On a worn back support, the lower end of the right shoulder strap is tied to a sliding plate behind the back. An arm must bridge the distance.

Datum: the middle of the plate's rear face; x right, y up, z rearward.

- The plate is 166 × 128 mm, with an M5 thread at (68.5, -51) and an M4 thread at (63, -26). The M4 screw also clamps a cover's ear on the arm.
- The cover's side wall is at x = 58. Another arm begins at y = 1.
- The strap's seat is centred at (130, -117, -16). It faces rearward, tilted 20° toward the outside and down.
- An M5 × 8 screw holds the strap there through an eyelet 3.8 mm high.
- The strap pulls forward with up to 120 N.
- Sweat and indoor dust; ten a year.

A flat strip of plate can reach the seat with one bend, so the arm is laser-cut from 5 mm 6061-T6, rounded along its rear edge, bent, drilled and anodised.

It is 25 mm wide. It runs down the plate's side at x = 71, turns 45° outward in its own plane at y = -58, and is then bent forward by 20°, which sets the seat's tilt. The inside radius is 12.5 mm, or 2.5 times the thickness, as this temper cracks in tight bends.

The pull presses the arm onto the plate's edge. The strap turns forward round the arm's end, about 84 mm beyond it: 120 N × 84 mm = 10 N m, or 98 MPa in the 25 × 5 mm section with its rounded rear edges.

Two clearance holes keep the arm from turning. The tip is threaded M5, so no nut lies against the wearer, and the screw has 4.2 mm of thread. Its corners are rounded to R5. The strap bends over the rear edge of its end, and a square edge would chafe the webbing, so it is rounded to R1, corners included. The radius runs on round the whole rear face: a rounding cutter takes it in one pass on the flat blank, and the bend then has no sharp edge on its stretched side, where cracks start.

CAD program (CadQuery, mm):

```python
"""Lower arm right."""

import math
import cadquery as cq

THREAD = {3: (0.5, 2.5, 3.4), 4: (0.7, 3.3, 4.5), 5: (0.8, 4.2, 5.5)}
ARM_W, ARM_T, ARM_X, ARM_GAP, ARM_R, ARM_BEND_R = 25, 5, 71, 1, 5, 15
ARM_SCREW, EAR_SCREW = (68.5, 51), (63, 26)
TIP_HOLE = 11  # from the arm's end
ARM_EDGE_R = 1  # a lower arm's rear edge, which the strap bends over
LOWER_ARM = -1, 58, 45, [(23, 20), (69, 0)]

way, knee, slant, [(bend_x, bend), (tip_length, _)] = LOWER_ARM
root = bend_x - 4
turn, bend = math.radians(90 - slant), math.radians(bend)

# The slanting part seen from its edge, with x along it and y up
knee_at = cq.Vector(ARM_X, way * knee, 0)
along = cq.Vector(math.cos(turn), way * math.sin(turn), 0)
side = cq.Plane(origin=knee_at, xDir=along, normal=along.cross(cq.Vector(0, 0, 1)))


def bend_point(r, angle, length=0):
    """A point on the bend at radius r, or so far along the straight after it."""
    return (
        bend_x + r * math.sin(angle) + length * math.cos(angle),
        ARM_T / 2 - ARM_BEND_R + r * math.cos(angle) - length * math.sin(angle),
    )


r_in, r_out = ARM_BEND_R - ARM_T / 2, ARM_BEND_R + ARM_T / 2

# The place of the tip screw on the outer face, with y toward the end
tip = cq.Plane(
    origin=side.toWorldCoords(bend_point(r_out, bend, tip_length - TIP_HOLE)),
    xDir=side.zDir,
    normal=side.xDir * math.sin(bend) + side.yDir * math.cos(bend),
)

# The arm in the flat, up to just before the bend
miter = ARM_W / 2 * math.tan(turn / 2)
root_at = knee_at + along * root
across = cq.Vector(math.sin(turn), -way * math.cos(turn), 0) * (ARM_W / 2)
inner, outer = root_at + across, root_at - across
flat = (
    cq.Workplane("XY")
    .polyline([
        (ARM_X - ARM_W / 2, way * ARM_GAP),
        (ARM_X + ARM_W / 2, way * ARM_GAP),
        (ARM_X + ARM_W / 2, way * (knee - miter)),
        (inner.x, inner.y),
        (outer.x, outer.y),
        (ARM_X - ARM_W / 2, way * (knee + miter)),
    ])
    .close()
    .extrude(ARM_T)
)
flat = (
    flat.edges("|Z")
    .filter(lambda e: math.dist((e.Center().x, e.Center().y), (ARM_X, way * knee)) < 0.6 * ARM_W)
    .fillet(2 * ARM_R)
)
flat = flat.edges("|Z and >Y").fillet(2)

# The bent end
strip = (
    cq.Workplane(side)
    .moveTo(root, ARM_T)
    .lineTo(*bend_point(r_out, 0))
    .threePointArc(bend_point(r_out, bend / 2), bend_point(r_out, bend))
    .lineTo(*bend_point(r_out, bend, tip_length))
    .lineTo(*bend_point(r_in, bend, tip_length))
    .lineTo(*bend_point(r_in, bend))
    .threePointArc(bend_point(r_in, bend / 2), bend_point(r_in, 0))
    .lineTo(root, 0)
    .close()
    .extrude(ARM_W / 2, both=True)
)
arm = flat.union(strip)

corners = [
    cq.selectors.NearestToPointSelector(tip.toWorldCoords((s * ARM_W / 2, TIP_HOLE, -ARM_T / 2)).toTuple())
    for s in (-1, 1)
]
arm = arm.edges(corners[0] + corners[1]).fillet(ARM_R)

# from the end's edge the rounding runs on round the whole rear face
end_edge = cq.selectors.NearestToPointSelector(tip.toWorldCoords((0, TIP_HOLE, 0)).toTuple())
arm = arm.edges(end_edge).fillet(ARM_EDGE_R)

# Screw holes
result = (
    arm
    .cut(cq.Workplane("XY").moveTo(ARM_SCREW[0], way * ARM_SCREW[1]).circle(THREAD[5][2] / 2).extrude(ARM_T))
    .cut(cq.Workplane("XY").moveTo(EAR_SCREW[0], way * EAR_SCREW[1]).circle(THREAD[4][2] / 2).extrude(ARM_T))
    .cut(cq.Workplane(tip).circle(5 / 2).extrude(-ARM_T))
)
```
